Brake dust must not reach the optical encoder on the other side of a motor's bearing wall, yet seven leads go through that wall. They use a window with round ends, 26 x 12 mm, in a wall 4.5 mm thick; the back of the brake stands 6 mm in front of the wall. It reaches only 1 mm outward of the window's centre, where a flat on the brake lets five of the leads by; the duct that they run in, with walls 1.2 mm thick, ends level with the brake's back. From the window's centre, with the first number outward from the shaft and the second across, three 2.4 mm leads pass at (3.4, −6.8), (3.4, −3.6) and (3.4, −0.4) mm. Two of 1.4 mm pass at (2.9, 6.4) and (2.9, 8.6), and two more of 1.4 mm at (−3.5, −4.5) and (−3.5, −1). The seal for this window sees about 100 °C and no pressure, and it has to go in by hand from the brake's side. Quantity: 6,000 a year.

Silicone keeps its spring at 100 °C and is soft enough to push in by hand. The piece is pressed from a charge in a heated mould that parts at the lip.

The body is 0.2 mm larger than the window all round, so it seals by its own squeeze. Its nose tapers at 25° over the last 1.5 mm to find the opening, and ends 0.5 mm past the wall.

On the brake's side a lip stands 1.2 mm over the window's edge. I make it 6 mm thick, the full space between wall and brake, so that the brake's back and, past its flat, the end of the duct keep the grommet in and no clip is needed.

Each lead has its own hole of the lead's diameter, in line with where it arrives. The thinnest webs, between neighbouring leads, are 0.8 mm. The leads are threaded through before their ends are fitted.

CAD program (build123d, mm):

```python
"""Lead grommet. It shuts the window round all seven leads, so that no dust of the brake reaches the encoder. The brake's back and the end of the duct keep it in.

The origin is on the shaft's axis: x points outward through the window's centre, which is at x = 33.5, y across,
and z along the shaft from brake to encoder. The wall's brake side is at z = 175.5.
"""

from build123d import *

JOINT = 180
SPIGOT_L = 4.5
WALL_T = 4.5
PAD_H = 6
WALL_AT = JOINT - SPIGOT_L
WINDOW_AT = 33.5
WINDOW = (26, 12)
BRAKE_END = WALL_AT - PAD_H
PHASE_D = 2.4
CONTROL_D = 1.4
PHASE_WAYS, SWITCH_WAYS, BRAKE_WAYS = [(36.9, y) for y in (-6.8, -3.6, -0.4)], [(36.4, y) for y in (6.4, 8.6)], [(30, y) for y in (-4.5, -1)]
GROMMET_GRIP, GROMMET_LIP = 0.2, 1.2
UP = (Align.CENTER, Align.CENTER, Align.MIN)


def level(z):
    return Plane.XY.offset(z)


def window_face(grown=0):
    with BuildSketch(mode=Mode.PRIVATE) as face:
        with Locations((WINDOW_AT, 0)):
            SlotOverall(WINDOW[0] + 2 * grown, WINDOW[1] + 2 * grown, rotation=90)
    return face.sketch


nose = WALL_AT + WALL_T - 1
with BuildPart() as part:
    extrude(level(BRAKE_END) * window_face(GROMMET_LIP), PAD_H)
    extrude(level(WALL_AT) * window_face(GROMMET_GRIP), nose - WALL_AT)
    extrude(level(nose) * window_face(GROMMET_GRIP), 1.5, taper=25)
    for ways, d in ((PHASE_WAYS, PHASE_D), (SWITCH_WAYS + BRAKE_WAYS, CONTROL_D)):
        with Locations(*[(*way, BRAKE_END) for way in ways]):
            Cylinder(d / 2, PAD_H + 2 * WALL_T, align=UP, mode=Mode.SUBTRACT)

result = part.part
```
